We want one unbroken round trim down the left rear corner of the robot's column, closing the seam between two covers. The corner is a 45 degree bevel, 25 mm wide. The column leans forward 9 degrees. Measured along it from its foot, the cap above is at about 819 mm and the deck at about 62 mm; both are level, so they lie at an angle to the column. Down to 371 mm the trim lies on the bevel. Below that the covers flare outward by 8.9 degrees and the trim goes with them.

The covers leave a channel 21 mm wide. The bevel has M4 threads at 430, 610 and 790 mm, square to its face. They come out inside the column after about 10 mm, and no screw may reach further, as the lift's carriage passes just behind. Nothing can be fixed lower down. Expect knocks from knees and baskets, say 20 N. Forty a year.

A 20 mm tube fills the channel with 0.5 mm to spare on each side. I take 6063 with a 1.5 mm wall, which bends and anodises well, and give it a single bend of 8.9 degrees at the flare. The 150 mm radius is 7.5 diameters, gentle enough to keep the thin wall round.

Three 4.5 mm holes go right through, square to the bevel. M4 x 30 screws cross the 20 mm tube and hold 10 mm deep in the column, which is as far as they may go. Nothing inside the tube props its wall: the usual 2 N m would pull with about 2,500 N and dent it. So the screws are tightened to 0.5 N m only, about 600 N, and secured with thread locker.

Both ends are cut square, though cap and deck are not square to the tube. So it stops 2 mm under the cap and 2.5 mm over the deck, which leaves a few tenths at the nearest edge.

The foot hangs free for about 365 mm below the last screw, and the tube can turn a little on that screw, as the next one is 180 mm higher. A 20 N knock at the foot would move it about 20 x 365² x (365 + 180) / (3 x 69,000 x 3,750) = 1.9 mm, so it touches the cover beside it first. I accept that for a trim.

CAD program (CadQuery, mm):

```python
"""Left corner tube."""

import math
import cadquery as cq

CLEAR = {2: 2.4, 3: 3.4, 4: 4.5, 5: 5.5, 6: 6.6}
CHASSIS_Z, CHASSIS_T = 126, 8
FLOOR = CHASSIS_Z + CHASSIS_T
DECK_Z = 195
LEAN, COLUMN_TOP = 9, 942
COLUMN_HALF = 83
REAR_BEVEL = 18
CORNER_D = 20
CORNER_WALL = 1.5
CORNER_BEND_R = 150
CORNER_SCREWS_W = (430, 610, 790)
CORNER_U = REAR_BEVEL - CORNER_D / math.sqrt(2)
FLARE_Z = 500
FLARE = 9


def sin(a):
    return math.sin(math.radians(a))


def cos(a):
    return math.cos(math.radians(a))


def tan(a):
    return math.tan(math.radians(a))


def column_w(u, z):
    """How far up the column the line u ahead of its back passes the height z."""
    return u * tan(LEAN) + (z - FLOOR) / cos(LEAN)


CORNER_FLARE = math.degrees(math.atan(tan(FLARE) * cos(LEAN)))
CORNER_W = [column_w(CORNER_U, z) for z in (COLUMN_TOP - 2, FLARE_Z, DECK_Z + 2.5)]  # top, knee and foot


def make_left_corner_tube():
    """In the column's frame. It follows the flare, and closes the seam between the two covers."""
    top, knee, foot = CORNER_W
    bend = CORNER_BEND_R * tan(CORNER_FLARE / 2)  # from the knee to either end of the bend
    path = (
        cq.Workplane("YZ", origin=(CORNER_U, 0, 0))
        .moveTo(COLUMN_HALF, top)
        .lineTo(COLUMN_HALF, knee + bend)
        .tangentArcPoint((COLUMN_HALF + bend * sin(CORNER_FLARE), knee - bend * cos(CORNER_FLARE)), relative=False)
        .lineTo(COLUMN_HALF + (knee - foot) * tan(CORNER_FLARE), foot)
    )
    tube = (
        cq.Workplane("XY", origin=(CORNER_U, COLUMN_HALF, top))
        .circle(CORNER_D / 2)
        .circle(CORNER_D / 2 - CORNER_WALL)
        .sweep(path)
    )
    # The screws stand square to the bevel on which the tube lies.
    screws = (
        cq.Workplane(cq.Plane(origin=(CORNER_U, COLUMN_HALF, 0), xDir=(0, 0, 1), normal=(-1, 1, 0)))
        .pushPoints([(w, 0) for w in CORNER_SCREWS_W])
        .circle(CLEAR[4] / 2)
        .extrude(CORNER_D, both=True)
    )
    return tube.cut(screws)


result = make_left_corner_tube()
```
